A robot wrist joint needs a cover over its electronics that a technician can take off. Heights are from the point where the housing's side branch crosses the joint axis; +x runs along the branch.

- Housing: 100 mm outside, 93 mm bore. The mid-plane of a 3 mm foam gasket, squeezed to 2 mm, crosses the axis at 29 mm and rises 1 in 2 toward +x.
- Lamp board: top face at 51.2 mm. Three M3 x 6 button-head screws go through it into threads on a 74 mm circle, at 60°, 180° and 300°. Nine lamps fill the other 30° places. The board's edge has 4 mm notches at 15° + n × 30°.
- A soft light ring, 80 mm outside, 64 mm inside and 2.2 mm thick, lies flush in the cover. Nine 5.1 mm plugs on it seal by a squeeze of about 12%.
- No screw may show. Knocks must not bend the screw posts.
- IP54; 1,800 a year.

At 1,800 a year a mould pays, and PC-ABS takes knocks. The wall is 2.4 mm, and about 2 mm under the light ring's groove, with 1° of draft on the skirt.

The screws go where the light ring hides them. Three towers, 9 mm across at the foot, stand on the lamp board under the ring's groove. Each has a well for the screw head and a floor of 1.4 mm. With the board's 1.6 mm, that leaves 3 mm of an M3 x 6 in the thread. The wells widen from 6 to 6.4 mm. Fully round, they would cut up to 0.2 mm through the groove's outer edge and leave three nicks in sight beside the 80 mm ring. So each has a flat on its outer side, 39.95 mm from the axis, which ends below that edge and clears the 5.7 mm screw head by 0.1 mm. The flat is 2.5 mm wide at most and has no draft, so the mould's pin is polished along the pull.

Nine windows of 4.5 mm sit over the lamps and squeeze the 5.1 mm plugs by 12%.

Twelve ribs stand inside the skirt, in line with the board's notches. Their noses reach about 3.4 mm into the housing's bore with 0.4 mm of play. They centre the cap and stop it after 0.4 mm of a side knock, so that the housing takes the rest and not the posts. The ribs are 1 mm thick at the rim and have 0.25° of draft on each side. The longest are so 1.4 mm thick at the shoulder, about 60% of the wall, which limits sink marks. With 1.3 mm at the rim and 0.5° they would be 2.1 mm thick there, nearly the wall, and sink marks would show. With so little draft, the mould's rib slots are polished along the pull too.

The crown rises gently, by 0.11, toward the branch.

The part in CadQuery (millimetres):

```python
"""Small cap. z = 0 is the joint's output face, 64 mm below the point that the brief's heights are from."""

import math
import cadquery as cq

CLEARANCE = 3.4
R, BRANCH_Z, SEAM, SEAM_SLOPE = 50, 64, 29, 0.5
SHOULDER, LIGHT_OUT, LIGHT_IN, CROWN, CAP_SLOPE = 52, (40, 62.5), (32, 63.5), 64.5, 0.11
WALL = 3.5
GEAR_BOLT_R = 37
SPLINE_Z, SPLINE, RACE_WIDTH, HAT, LEDGE = 11.5, 6.5, 16.5, 2.5, 6
GASKET_GAP = 2
PLATE = 3
SHELL_FLANGE = 4
POST = 55
SPACER = 6
BOARD = 1.6
CAP_WALL = 2.4
CAP_DRAFT = 1
LIGHT_RING = 2.2
WINDOW = 4.5
TOWER = 9
TOWER_FLOOR = 1.4
RIB = 1  # at the rim; the draft thickens the longest to 1.4 at the shoulder
RIB_DEPTH = 4.4
RIB_PLAY = 0.4
RIB_REACH = 3.5
RIB_DRAFT = 0.25
POST_ANGLES = range(60, 360, 120)
LAMP_ANGLES = [a for a in range(0, 360, 30) if a not in POST_ANGLES]
RIB_ANGLES = range(15, 360, 30)

# the stack, from the output to the cap
BORE_R = R - WALL
RACE_Z = SPLINE_Z + SPLINE
HAT_Z = RACE_Z + 1 + RACE_WIDTH
PLATE_Z = HAT_Z + HAT
SHELL_Z = PLATE_Z + PLATE
LEDGE_Z = SHELL_Z + SHELL_FLANGE
LEDGE_TOP = LEDGE_Z + LEDGE
DRIVE_BOARD_Z = LEDGE_TOP + POST
LIGHT_BOARD_Z = DRIVE_BOARD_Z + BOARD + SPACER
TOWER_Z = LIGHT_BOARD_Z + BOARD
RIB_R = BORE_R - RIB_PLAY - RIB_DEPTH


def polar(r, angle, z=0):
    return cq.Vector(r * math.cos(math.radians(angle)), r * math.sin(math.radians(angle)), z)


def pin(d, depth, place):
    """What a drill takes out below a place, with 1 to spare above it."""
    return cq.Solid.makeCylinder(d / 2, depth + 1, place - cq.Vector(0, 0, depth))


def sheared(solid, slope):
    """The solid with its top rising toward +x while its sides stay upright."""
    return solid.transformGeometry(cq.Matrix([[1, 0, 0, 0], [0, 1, 0, 0], [slope, 0, 1, 0], [0, 0, 0, 1]]))


def light_groove():
    """The light ring's section: outer top, outer floor, inner floor, inner top; the walls lean for draft."""
    (r_out, z_out), (r_in, z_in), lean = LIGHT_OUT, LIGHT_IN, 0.15
    return [(r_out, z_out), (r_out - lean, z_out - LIGHT_RING), (r_in + lean, z_in - LIGHT_RING), (r_in, z_in)]


def cap_form(wall, steps):
    """Skirt, round shoulder, the steps of the light ring's seat and the crown, turned and then sheared to the cap's slope."""
    lowest = SEAM - (SEAM_SLOPE - CAP_SLOPE) * R

    def skirt(z):
        return (R - wall - (z - lowest) * math.tan(math.radians(CAP_DRAFT)), z)

    foot, crown = skirt(lowest - 8), (0, CROWN - wall)

    # the crown's arc is level at the axis
    x, drop = steps[-1][0], crown[1] - steps[-1][1]
    crown_r = (x**2 + drop**2) / (2 * drop)
    half = math.asin(x / crown_r) / 2
    crown_middle = (crown_r * math.sin(half), crown[1] - crown_r * (1 - math.cos(half)))

    profile = (
        cq.Workplane("XZ")
        .moveTo(*foot)
        .lineTo(*skirt(SHOULDER))
        .tangentArcPoint(steps[0], relative=False)
    )
    for step in steps[1:]:
        profile = profile.lineTo(*step)
    turned = (
        profile.threePointArc(crown_middle, crown)
        .lineTo(0, foot[1])
        .close()
        .revolve(360, (0, 0, 0), (0, 1, 0))
        .rotate((0, 0, 0), (0, 0, 1), 105)
    )
    return sheared(turned.solids().val(), CAP_SLOPE).translate(cq.Vector(0, 0, BRANCH_Z))


def cap_outside():
    return cap_form(0, light_groove())


def cap_inside():
    _, (r_out, z_out), (r_in, z_in), (_, top) = light_groove()
    floor = CAP_WALL - 0.4
    return cap_form(CAP_WALL, [(min(r_out + 1.5, R - 4.5), z_out - floor), (r_in - floor, z_in - floor), (r_in - floor - 1, top - CAP_WALL)])


def groove_floor(angle):
    """The height of the middle of the light ring's seat."""
    return BRANCH_Z + (LIGHT_OUT[1] + LIGHT_IN[1]) / 2 - LIGHT_RING + CAP_SLOPE * polar(GEAR_BOLT_R, angle).x


def taper(d, z0, z1, draft=CAP_DRAFT):
    """A pin that is d across at z0 and widens upward."""
    return cq.Solid.makeCone(d / 2, d / 2 + (z1 - z0) * math.tan(math.radians(draft)), z1 - z0, cq.Vector(0, 0, z0))


def cap_towers():
    """Three screw towers under the light ring, which stand on the lamp board, over the posts"""
    return cq.Compound.makeCompound(
        [taper(TOWER, TOWER_Z, groove_floor(a) + 3).translate(polar(GEAR_BOLT_R, a)) for a in POST_ANGLES]
    )


def cap_wells():
    """The wells for the screw heads, which shut the holes in their floors. A flat on the outside keeps each off the groove's visible edge"""
    flat = cq.Workplane("YZ", origin=(LIGHT_OUT[0] - 0.05 - GEAR_BOLT_R, 0, 0)).rect(20, 400).extrude(10)
    wells = []
    for a in POST_ANGLES:
        well = (
            cq.Workplane(obj=taper(6, TOWER_Z + TOWER_FLOOR, groove_floor(a) + 8))
            .cut(flat)
            .translate((GEAR_BOLT_R, 0, 0))
            .rotate((0, 0, 0), (0, 0, 1), a)
        )
        wells.append(well.solids().val())
    return cq.Compound.makeCompound(wells)


def cap_holes():
    """Screw holes, and a window over each lamp"""
    screws = [pin(CLEARANCE, TOWER_FLOOR + 1, polar(GEAR_BOLT_R, a, TOWER_Z + TOWER_FLOOR)) for a in POST_ANGLES]
    windows = [pin(WINDOW, 7, polar(GEAR_BOLT_R, a, groove_floor(a) + 2)) for a in LAMP_ANGLES]
    return cq.Compound.makeCompound(screws + windows)


def cap_ribs(noses=False):
    """Twelve ribs inside the skirt. Their noses reach below the rim into the housing's bore, centre the cap and take knocks off the posts"""
    outer, top, ribs = BORE_R - RIB_PLAY if noses else R - 1, BRANCH_Z + CROWN + 10, []
    for angle in RIB_ANGLES:
        seam = BRANCH_Z + SEAM + SEAM_SLOPE * polar(BORE_R, angle).x
        tip = seam - GASKET_GAP / 2 - RIB_REACH

        def section(z, short=0):
            grown = (z - seam) * math.tan(math.radians(RIB_DRAFT))
            x0, x1, y = RIB_R - grown, outer + grown - short, RIB / 2 + grown
            return cq.Wire.makePolygon([cq.Vector(*p) for p in ((x0, -y, z), (x1, -y, z), (x1, y, z), (x0, y, z))], close=True)

        rib = cq.Solid.makeLoft([section(tip, 1), section(tip + 1.5), section(seam + 5 if noses else top)], True)
        ribs.append(rib.rotate(cq.Vector(0, 0, 0), cq.Vector(0, 0, 1), angle))
    return cq.Workplane(obj=cq.Compound.makeCompound(ribs)).intersect(below_rim if noses else above_rim)


rim = cq.Workplane(
    cq.Plane(origin=(0, 0, BRANCH_Z + SEAM), xDir=(1, 0, SEAM_SLOPE), normal=(-SEAM_SLOPE, 0, 1))
).workplane(offset=GASKET_GAP / 2)
above_rim = rim.rect(300, 300).extrude(200)
below_rim = rim.rect(300, 300).extrude(-200)

cap_room = cq.Workplane(obj=cap_inside()).cut(cap_towers()).cut(cap_ribs())

result = (
    cq.Workplane(obj=cap_outside())
    .intersect(above_rim)
    .cut(cap_room)
    .union(cap_ribs(noses=True))
    .cut(cap_wells())
    .cut(cap_holes())
)
```
